Design the base member that closes the outer end of the low-voltage wing of an outdoor transformer substation, 490 mm long over its outer corners, where it meets two side members at right angles; these are 80 mm high and 45 mm wide, open inward, with ends cut at 45°. A cabinet wall, which with its share of the roof weighs about 20 kg, is held down by two M8 bolts 114 and 374 mm from one outer corner, and a 12 mm anchor in a 25 mm sleeve goes down into the concrete at 244 mm, all three 21 mm in from the outer face and worked from inside the locked cabinet. The member lies on a wet plinth at −25 to 40 °C, and 300 are needed a year.

The member has to close a frame, seat a wall and pass an anchor, with every fastener inside the cabinet. Rolled S235 channel, 80 × 45 × 5 mm, does this with sawing, drilling and tapping alone.

- The web faces out and the flanges point inward, so the bolts are out of reach from the street.
- Both ends are mitred at 45° over the full 45 mm, to meet the side members web to web and flange to flange for welding.
- The two M8 threads are cut in the upper flange. Its 5 mm gives four turns of thread, enough for a light wall, and no nut has to be held underneath.
- The anchor passes 13.5 mm holes in both flanges. At 21 mm from the outer face its 25 mm sleeve clears the web by 21 − 12.5 − 5 = 3.5 mm.

Paint protects the steel on the wet concrete; the threads are masked.

The model, in CadQuery:

```python
"""Wing end rail."""

import cadquery as cq

CLEAR = {4: 4.5, 5: 5.5, 6: 6.6, 8: 9, 10: 11, 12: 13.5, 16: 17.5}
SHEET = 1.5
HV_X = 805  # right end
LV_W, LV_Y = 500, -795  # the wing's width and front face
LV_X = -HV_X - LV_W
LV_END_W = LV_W - SHEET
BASE_H, BASE_W, BASE_T, BASE_INSET = 80, 45, 5, 5
BASE_X0, BASE_Y0 = LV_X + BASE_INSET, LV_Y + BASE_INSET
BASE_WING_X = -HV_X - BASE_INSET
BOLT_INSET = 26  # from a wall's face to the bolts in its flanges
WING_END_BOLTS = (-130, 130)
ANCHOR_D = 12


def channel(length, height, width, t):
    """Rolled channel from x = 0 and z = 0, its back on y = 0."""
    return (
        cq.Workplane("YZ")
        .polyline([
            (0, 0), (width, 0), (width, t), (t, t),
            (t, height - t), (width, height - t), (width, height), (0, height),
        ])
        .close()
        .extrude(length)
    )


length = BASE_WING_X - BASE_X0
mitred = (
    cq.Workplane("XY")
    .polyline([(0, 0), (length, 0), (length - BASE_W, BASE_W), (BASE_W, BASE_W)])
    .close()
    .extrude(BASE_H)
)

# middle of the wing's end wall and its line of bolts, seen from the rail's start
mid_x = LV_X + LV_END_W / 2 - BASE_X0
bolt_y = LV_Y + BOLT_INSET - BASE_Y0

result = (
    channel(length, BASE_H, BASE_W, BASE_T)
    .intersect(mitred)
    .faces(">Z")
    .workplane(origin=(0, 0, 0))
    .pushPoints([(mid_x + x, bolt_y) for x in WING_END_BOLTS])
    .hole(8, BASE_T)  # M8
    .faces(">Z")
    .workplane(origin=(0, 0, 0))
    .pushPoints([(mid_x, bolt_y)])
    .hole(CLEAR[ANCHOR_D])
)
```
